We need 200,000 front covers a year for an outdoor ride-on car gearbox, to trap its gears, steady two pins and leave the motor's screws reachable with the case shut. From the output axis and the base's back (height 0), the base's seam is at 11, on radii of 45.5 mm there and 23.5 mm at the motor, 106.35 mm away, with a lip 1.35 mm inside it up to 14; the output flange, 71 mm across, tops out at 39.2 with a 61 mm hub passing out; 8 and 5 mm pins at 46.375 and 80.75 mm end at 35.5, pushing sideways with 330 and 170 N at stall, and their gears end at 31.9. The motor's screws, with 7 mm washers, lie 12.5 mm either side of its axis; 2.9 mm case screws come from behind at 70 mm, 26 mm either side, through bosses 14 high, and 49.5 mm beyond the output, and from the front at 122.5 mm into a boss 17.5 high; the face carries a name.

I choose PP-GF30, moulded with 2.5 mm walls in a straight-pull tool parted at the seam. The face and all its openings come from one half.

A 66 mm opening overlaps the flange by 2.5 mm all round, and the ring's underside at 39.5 leaves 0.3 mm of float. The pins end level with the flat face at 35.5, so their sockets run to 36 and need raised caps over them. The sockets are 0.12 mm over the pins, so the cover lifts off. Their bosses stop at 32.2, which gives the gears their float.

Two 7.5 mm holes pass the motor's screws and washers. As drawn they stay open to water, grit and stones up to 7 mm, which can jam the gears; so each must get a soft rubber plug, lipped behind the wall, which is pulled out for a motor change with the case shut. The front screw sits at the floor of an 11 mm wide recess, at height 20. The screw beyond the output goes into an outside ear, cored from within by a flute. The name gets a panel of 28 by 12 mm, raised 0.6 mm.

The model, in CadQuery:

```python
"""Cover."""

import math
import cadquery as cq

# Module, pinion teeth, wheel teeth
STAGE_1 = (0.8, 10, 54)
STAGE_2 = (1.25, 10, 45)
STAGE_3 = (1.75, 9, 44)
CENTRES_1, CENTRES_2, CENTRES_3 = (module * (pinion + wheel) / 2 for module, pinion, wheel in (STAGE_1, STAGE_2, STAGE_3))
MIDDLE_Y = -CENTRES_3
FIRST_Y = MIDDLE_Y - CENTRES_2
MOTOR_Y = FIRST_Y - CENTRES_1
WALL = 2.5
DRAFT = 1
FINE_DRAFT = 0.55
BIG_R, SMALL_R = 45.5, 23.5  # at the seam
SEAM, LIP_TOP = 11, 14
LIP_INSET, LIP_PLAY, LIP_RELIEF = 1.35, 0.15, 0.3  # the cover seats on seam and bosses, clear of the lip's top
END_FLOAT = 0.3  # at each end of a gear
FACE, RING_TOP, EAR_TOP, RECESS_FLOOR = 35.5, 42, 33, 20  # heights over the back
EDGE_R, INNER_EDGE_R = 1.5, 0.8
RING_PROUD = 0.1  # of the flanks that run into it
OPENING_D = 66
CREASE_Y, CREASE_R = -95.5, 5
SLOPE = 22
PANEL_W, PANEL_H, PANEL_Y, PANEL_RISE = 28, 12, -60, 0.6
CAP_RISE, CAP_CROWN, CAP_EDGE_R, CAP_BLEND = 1.9, 0.6, 1, 0.5
RING_BLEND = 1
ACCESS_D = 7.5  # passes a motor screw with its captive washer, so that the motor is changed with the case shut
RECESS_W, RECESS_FLARE = 11, 2
EAR_Y, EAR_R, EAR_ROOT_Y, EAR_ROOT_R = 49.5, 4, 42, 5.8
FLUTE_Y, FLUTE_W = 44, 4  # cores the ear from inside
LEAD_IN = 0.4
RIB = 1.5
CREASE_RIB_Y = -93
CREASE_RIB_Z = 21
PILOT_D = 2.55
CLEAR_D = 3.3
BOSS_D = 6
TIP_SCREW_Y = -122.5
SIDE_X, SIDE_Y = 26, -70
SIDE_SCREWS = [(-SIDE_X, SIDE_Y), (SIDE_X, SIDE_Y)]
FIRST_PIN_D, MIDDLE_PIN_D, PIN_L, PIN_Z = 5, 8, 39.5, -4
PIN_SLIP, PIN_GAP = 0.12, 0.5  # in the cover's sockets, round the pin and over its end
SOCKET_WALL = 1.6
GEAR_TOP = 31.9
MOTOR_PITCH = 25
MOTOR_SCREWS = [(-MOTOR_PITCH / 2, 0), (MOTOR_PITCH / 2, 0)]


def level(z, y=0):
    return cq.Workplane("XY", origin=(0, y, z))


def lean(height, angle=DRAFT):
    """How far a drafted wall moves in over its height."""
    return height * math.tan(math.radians(angle))


def polar(radius, angle):
    return radius * math.cos(angle), radius * math.sin(angle)


def teardrop(z, y1, r1, y2, r2):
    """Two circles on the y axis, the first above the second, and their common tangents."""
    tilt = math.asin((r1 - r2) / (y1 - y2))
    (xa, ya), (xb, yb) = polar(r1, -tilt), polar(r2, -tilt)
    return (
        level(z)
        .moveTo(xa, y1 + ya)
        .threePointArc((0, y1 + r1), (-xa, y1 + ya))
        .lineTo(-xb, y2 + yb)
        .threePointArc((0, y2 - r2), (xb, y2 + yb))
        .close()
    )


def case_outline(z, inset=0):
    return teardrop(z, 0, BIG_R - inset, MOTOR_Y, SMALL_R - inset)


def ear_outline(z):
    return teardrop(z, EAR_Y, EAR_R, EAR_ROOT_Y, EAR_ROOT_R)


def turned(points, x=0, y=0):
    """A round body on an upright axis, from (radius, z) corners."""
    return cq.Workplane("XZ", origin=(x, y, 0)).polyline(points).close().revolve(360, (0, 0, 0), (0, 1, 0))


def socket(y, diameter, mouth, floor):
    """A pin's straight blind seat, with a lead-in."""
    r = diameter / 2
    return turned([(0, mouth), (r + LEAD_IN, mouth), (r, mouth + LEAD_IN), (r, floor), (0, floor)], 0, y)


def pilot(x, y, mouth, floor):
    """The drafted blind hole of a thread-forming screw, with a lead-in."""
    r = PILOT_D / 2
    return turned([(0, mouth), (r + LEAD_IN, mouth), (r, mouth + LEAD_IN), (r - lean(floor - mouth, FINE_DRAFT), floor), (0, floor)], x, y)


def circles_at(body, z, radius):
    """The round edges of one radius at a height."""
    return body.edges("%CIRCLE").filter(lambda e: abs(e.Center().z - z) < 0.01 and abs(e.radius() - radius) < 0.06)


def side_bosses(z, diameter):
    """The two inner screw bosses, each run out into its flank."""
    x = SIDE_X + diameter / 4
    return level(z).pushPoints([(-x, SIDE_Y), (x, SIDE_Y)]).slot2D(1.5 * diameter, diameter)


def recess_outline(z, width):
    return level(z, TIP_SCREW_Y - RECESS_W / 2).slot2D(RECESS_W + width, width, 90)


PINS = ((MIDDLE_Y, MIDDLE_PIN_D), (FIRST_Y, FIRST_PIN_D))


def cover_form(inset, edge):
    """The cover's arm, slope and ring as one solid, inset from its outside."""
    top = FACE - inset
    crease_y = CREASE_Y + lean(inset, SLOPE / 2)
    above_slope = (
        cq.Workplane("YZ")
        .polyline([
            (crease_y + 10, top + lean(10, SLOPE)),
            (crease_y - 50, top - lean(50, SLOPE)),
            (crease_y - 50, top + lean(10, SLOPE)),
        ])
        .close()
        .extrude(2 * BIG_R, both=True)
    )
    arm = case_outline(SEAM, inset).extrude(top - SEAM, taper=DRAFT).cut(above_slope)
    arm = arm.edges("|X").fillet(CREASE_R - inset)
    crown = arm.faces().filter(lambda f: f.normalAt().z > 0.5)
    arm = crown.edges("not |X").fillet(edge)
    ring = (
        level(SEAM)
        .circle(BIG_R + RING_PROUD - inset)
        .extrude(RING_TOP - inset - SEAM, taper=DRAFT)
        .faces(">Z").edges().fillet(edge)
    )
    return ring.union(arm)


def cover_room():
    """The inside of the cover, less what hangs from its face."""
    room = cover_form(WALL, INNER_EDGE_R)
    # Rebate for the base's lip
    room = room.union(case_outline(SEAM, LIP_INSET - LIP_PLAY).extrude(LIP_TOP + LIP_RELIEF - SEAM, taper=DRAFT))
    # The tip screw's recess, and the inner screw bosses
    room = room.cut(recess_outline(FACE, RECESS_W + 2 * WALL).extrude(RECESS_FLOOR - WALL - FACE, taper=DRAFT))
    room = room.cut(side_bosses(FACE, BOSS_D + 2 * lean(FACE - LIP_TOP, FINE_DRAFT)).extrude(LIP_TOP - FACE, taper=FINE_DRAFT))
    # Bosses of the pin sockets, and a rib under the crease
    mouth = GEAR_TOP + END_FLOAT
    for y, diameter in PINS:
        room = room.cut(level(mouth, y).circle(diameter / 2 + SOCKET_WALL).extrude(RING_TOP - mouth, taper=-DRAFT))
    room = room.cut(level(FACE, CREASE_RIB_Y).rect(2 * BIG_R, RIB).extrude(CREASE_RIB_Z - FACE, taper=FINE_DRAFT))
    # Flute behind the ear
    flute = level(SEAM, FLUTE_Y - FLUTE_W / 2).slot2D(2 * FLUTE_W, FLUTE_W, 90).extrude(EAR_TOP - WALL - SEAM, taper=DRAFT)
    return room.union(flute)


def cover_ear():
    return ear_outline(SEAM).extrude(EAR_TOP - SEAM, taper=FINE_DRAFT).faces(">Z").edges().fillet(INNER_EDGE_R)


def cover_cap(y, radius):
    """A crowned cap over a pin, blended into the face."""
    edge_z, under = FACE + CAP_RISE, FACE - WALL / 2
    edge_r, top = radius - lean(CAP_RISE), edge_z + CAP_CROWN
    crown_r = (edge_r**2 + CAP_CROWN**2) / (2 * CAP_CROWN)
    mid_x, mid_z = polar(crown_r, math.pi / 2 - math.atan(CAP_CROWN / edge_r))
    cap = (
        cq.Workplane("XZ", origin=(0, y, 0))
        .moveTo(0, under)
        .lineTo(0, top)
        .threePointArc((mid_x, top - crown_r + mid_z), (edge_r, edge_z))
        .lineTo(radius, FACE)
        .lineTo(radius + CAP_EDGE_R, FACE)
        .lineTo(radius + CAP_EDGE_R, under)
        .close()
        .revolve(360, (0, 0, 0), (0, 1, 0))
    )
    cap = circles_at(cap, edge_z, edge_r).fillet(CAP_EDGE_R)
    return circles_at(cap, FACE, radius).fillet(CAP_BLEND)


def ring_blend():
    """The blend at the foot of the raised ring, which runs out toward the flanks."""
    foot_r, top, under = BIG_R + RING_PROUD - lean(FACE - SEAM), FACE + 2 * RING_BLEND, FACE - WALL / 2
    blend = turned([(foot_r - WALL, under), (foot_r + WALL, under), (foot_r + WALL, FACE), (foot_r, FACE),
                    (foot_r - lean(top - FACE), top), (foot_r - WALL, top)])
    blend = circles_at(blend, FACE, foot_r).fillet(RING_BLEND)
    return blend.intersect(case_outline(under, EDGE_R + WALL / 4).extrude(top - under, taper=DRAFT))


def flared_recess(z):
    """The tip screw's recess, with round corners where it opens through the rim."""
    wider = lean(z - RECESS_FLOOR)
    rim_r, half_w = SMALL_R - wider, RECESS_W / 2 + wider
    tip_y = TIP_SCREW_Y - MOTOR_Y
    end_y = tip_y - 2 * RECESS_W
    # Centre of the round corner, and the angles at which the rim's arc begins and ends
    flare_x = half_w + RECESS_FLARE
    flare_y = -math.sqrt((rim_r - RECESS_FLARE) ** 2 - flare_x**2)
    inner = math.atan2(flare_y, flare_x)
    outer = -math.acos(RECESS_W / rim_r)
    (xi, yi), (xo, yo) = polar(rim_r, inner), polar(rim_r, outer)
    return (
        level(z, MOTOR_Y)
        .moveTo(RECESS_W, end_y)
        .lineTo(xo, yo)
        .threePointArc(polar(rim_r, (inner + outer) / 2), (xi, yi))
        .tangentArcPoint((half_w, flare_y), relative=False)
        .lineTo(half_w, tip_y)
        .threePointArc((0, tip_y + half_w), (-half_w, tip_y))
        .lineTo(-half_w, flare_y)
        .tangentArcPoint((-xi, yi), relative=False)
        .tangentArcPoint((-xo, yo), relative=False)
        .lineTo(-RECESS_W, end_y)
        .close()
    )


def make_cover():
    cover = cover_form(0, EDGE_R).union(cover_ear()).union(ring_blend())

    # Caps over the pins, and the name panel
    for y, diameter in PINS:
        cover = cover.union(cover_cap(y, diameter / 2 + WALL))
    panel = cq.Sketch().rect(PANEL_W, PANEL_H).vertices().fillet(EDGE_R)
    cover = cover.union(level(FACE, PANEL_Y).placeSketch(panel).extrude(PANEL_RISE, taper=45))
    cover = cover.cut(cover_room())

    # Pin sockets
    for y, diameter in PINS:
        cover = cover.cut(socket(y, diameter + PIN_SLIP, GEAR_TOP + END_FLOAT, PIN_Z + PIN_L + PIN_GAP))

    # Opening for the hub, access holes over the motor screws, and the tip screw's recess
    cover = cover.cut(level(RING_TOP).circle(OPENING_D / 2).extrude(-WALL))
    cover = circles_at(cover, RING_TOP, OPENING_D / 2).fillet(INNER_EDGE_R)
    cover = cover.cut(
        level(RECESS_FLOOR, MOTOR_Y)
        .pushPoints(MOTOR_SCREWS)
        .circle(ACCESS_D / 2)
        .extrude(FACE - RECESS_FLOOR, taper=-FINE_DRAFT)
    )
    recess = cq.Solid.makeLoft([flared_recess(RECESS_FLOOR).val(), flared_recess(FACE).val()], True)
    cover = cover.cut(cq.Workplane(obj=recess))
    rim = cq.selectors.NearestToPointSelector((0, MOTOR_Y - SMALL_R, RECESS_FLOOR))
    cover = cover.edges(rim).fillet(EDGE_R)
    cover = cover.cut(level(RECESS_FLOOR, TIP_SCREW_Y).circle(CLEAR_D / 2).extrude(-WALL))

    # Pilot holes for the screws from behind
    for x, y in SIDE_SCREWS:
        cover = cover.cut(pilot(x, y, LIP_TOP, FACE - WALL))
    return cover.cut(pilot(0, EAR_Y, SEAM, EAR_TOP - WALL))


result = make_cover()
```
